A motor's rotor of about 17 kg turns at up to 3,800 rpm and has to be balanced to G2.5, by taking metal away at both ends of its magnet pack; this part supplies that metal, 3,000 a year for 1,500 motors. It sits on a 55 mm shaft, tight against the end of the pack, whose magnets lie between radii of 50 and 55.7 mm. In front, a 62 mm shaft collar, with a 0.6 mm fillet at its root, stands 5 mm from the pack and backs the part. The finished rotor is pushed through a 114 mm stator bore.

G2.5 at 398 rad/s allows 2.5 / 398 = 0.0063 mm of offset, or 107 g mm for 17 kg: about 53 at each end. A 6 mm hole through this ring at a radius of 46 mm removes 28 × 5 × 0.0079 = 1.1 g, which is 51 g mm. One hole is thus a step within the allowance. Six side by side, 10 mm apart, remove about 285 g mm, so each end may start with 285 + 53 = 338 g mm, as when the rotor's mass lies 0.04 mm off its axis.

The ring covers part of the magnets' ends, and ordinary steel there would short their field. Stainless 304 is practically non-magnetic. It is laser-cut from plate, and only the bore is machined.

At 54.95 mm the bore grips the shaft with 0.05 mm of interference, and a 1 mm chamfer on one side leads it on. In front, this side faces the collar and clears its fillet. In a hot motor the grip can vanish: at 110 °C the stainless ring outgrows the steel shaft by 0.000005 × 55 × 90 = 0.025 mm, and the tolerances of bore (±0.015) and shaft (±0.01) can take the other 0.025. The rear ring has nothing behind it, so both rings are also bonded to the shaft, with a retaining compound that bears 180 °C. It is brushed on the clean shaft where each ring will sit. The ring goes on at 180 °C, when its bore is 0.000016 × 55 × 160 = 0.14 mm wider and clears the shaft, so that it doesn't wipe the compound off. The 5 mm thickness fills the space between collar and pack. At 104 mm across the ring puts its metal far out, where it counts most, and passes the stator with 5 mm to spare all round.

CAD program (CadQuery, mm):

```python
"""Balance ring."""

import cadquery as cq

LEAD_IN = 0.5
ROTOR_SEAT_D = 55
BALANCE_D, BALANCE_T = 104, 5  # drilled at balancing, to G2.5 with a half key; a hole of 6 takes out 50 g mm
BALANCE_SHRINK = 0.05  # a hot motor can use up this grip, so the ring is also bonded with retaining compound

bore = (ROTOR_SEAT_D - BALANCE_SHRINK) / 2
ring = (
    cq.Workplane("XZ")
    .polyline([
        (bore, 0),
        (BALANCE_D / 2, 0),
        (BALANCE_D / 2, BALANCE_T),
        (bore + 2 * LEAD_IN, BALANCE_T),
        (bore, BALANCE_T - 2 * LEAD_IN),
    ])
    .close()
    .revolve(360, (0, 0, 0), (0, 1, 0))
)

result = ring
```
